The fixed half of a 50 Hz magnet, 300,000 a year, works with a T-shaped armature 7.8 mm thick and 32 mm high. Sizes run forward from the plane where the armature's shoulders stop. Its 12 mm high middle leg then reaches 16.6 mm forward. The 230 V coil has 8,000 turns on a bobbin that lies from 0.4 to 25.6 mm, 20.4 mm high, with a bore for the 12 x 7.8 mm leg. The magnet must let go when switched off and must not hum; a copper ring for each outer pole, 1.1 mm thick with 1 mm webs and a 3.3 x 7.8 mm opening, is to be staked on. Case ribs stand 16.1 mm above and below the middle, from 2.6 mm forward on, clear of the rings. Rivets of 2 mm diameter, which can be touched, pass 33 mm forward at ±19.7 mm and should be well over 3 mm away. A foam pad's seat lies 33.1 mm forward; the pad needs 2 mm.

Alternating flux calls for thin sheets, so this is an E of fifteen 0.5 mm laminations, stamped and interlocked. The 90 mm² middle leg runs at 230 / (4.44 x 50 x 8,000 x 90e-6) = 1.4 T. The yoke, 5.5 mm, and the outer legs, 5.6 mm, each carry half the flux at 1.5 to 1.6 T.

The outer poles are ground to meet the armature. The middle leg ends 0.1 mm short of the armature's, so a small gap always remains and remanence can't hold it.

Each outer pole has a slot 1.5 mm deep for its ring, which sits 0.4 mm below the face and is never struck. The slot is undercut by 0.3 mm, so the staked copper can't climb out. The price is a narrow pole: 4.2 mm of steel is left at the slot's floor, and it saturates at the flux's peaks.

The front corners are cut off by 3.5 mm. That raises the straight distance to the rivets from 3.2 to 5.4 mm and hardly narrows the flux path.

The part in build123d (millimetres):

```python
"""Core. An E of laminations, its back on X = 0; the corners keep away from the front rivets.

X runs rearward here, against the brief's sizes: the brief's datum, the plane of the outer pole faces, is at X = 31.1.
CORE_X, POLE_X, ARMATURE_X and OUTER_POLE_X count forward from the back of the case.
"""

from build123d import *

CUT = Mode.SUBTRACT
DRAFT = 0.5
SNUG = 0.1  # play of the ring's web in its slot
STROKE = 2.4
STACK, LEG, OUTER_LEG, CORE_Y, YOKE, CORNER = 7.8, 6, 10.4, 16, 5.5, 3.5  # 15 sheets
CORE_X, POLE_X, ARMATURE_X, REMANENCE_GAP = 60.5, 46, 21.5, 0.1  # the middle legs meet deep in the coil, where the pull is greatest
OUTER_POLE_X = ARMATURE_X + YOKE + STROKE
CORE_L = CORE_X - OUTER_POLE_X
RING_T, RING_WEB, RING_Y, RING_SLOT, DOVETAIL = 1.1, 1, 12.7, 1.5, 0.3


def rectangle(x0, x1, y0, y1):
    return [(x0, y0), (x1, y0), (x1, y1), (x0, y1)]


def flipped(points):
    """The same corners below the core's middle."""
    return [(x, -y) for x, y in reversed(points)]


def draw(sketch, z0, z1, mode=Mode.ADD, draft=DRAFT):
    """Extrudes a sketch from z0 to z1, narrowing by the draft."""
    root = Plane(origin=(0, 0, z0), z_dir=(0, 0, z1 - z0))
    solids = [Solid.extrude(face.moved(Pos(Z=z0)), (0, 0, z1 - z0)) for face in sketch.faces()]
    if draft:
        solids = [solid.draft(solid.faces().filter_by(Axis.Z, reverse=True), root, draft) for solid in solids]
    add(solids, mode=mode)


def prism(points, z0, z1, mode=Mode.ADD, draft=DRAFT):
    with BuildSketch() as outline:
        Polygon(*points, align=None)
    draw(outline.sketch, z0, z1, mode, draft)


def block(x0, x1, y0, y1, z0, z1, mode=Mode.ADD, draft=DRAFT):
    prism(rectangle(x0, x1, y0, y1), z0, z1, mode, draft)


def pair(x0, x1, y0, y1, z0, z1, mode=Mode.ADD, draft=DRAFT):
    """A block above the core's middle and its twin below."""
    for end in (1, -1):
        block(x0, x1, end * y0, end * y1, z0, z1, mode, draft)


def both_ends(points):
    return [points, flipped(points)]


floor, wall = CORE_L - RING_SLOT, RING_Y - RING_WEB - SNUG
slot = [(floor, wall), (CORE_L, wall), (CORE_L, RING_Y), (floor + RING_T, RING_Y), (floor, RING_Y + DOVETAIL)]
with BuildPart() as core:
    block(0, CORE_L, -CORE_Y, CORE_Y, -STACK / 2, STACK / 2, draft=0)
    chamfer(core.edges().filter_by(Axis.Z).group_by(Axis.X)[0], CORNER)
    pair(YOKE, CORE_L, LEG, OUTER_LEG, -STACK, STACK, CUT, 0)
    block(CORE_X - POLE_X - REMANENCE_GAP, CORE_L, -LEG, LEG, -STACK, STACK, CUT, 0)
    for outline in both_ends(slot):
        prism(outline, -STACK, STACK, CUT, 0)

result = core.part
```
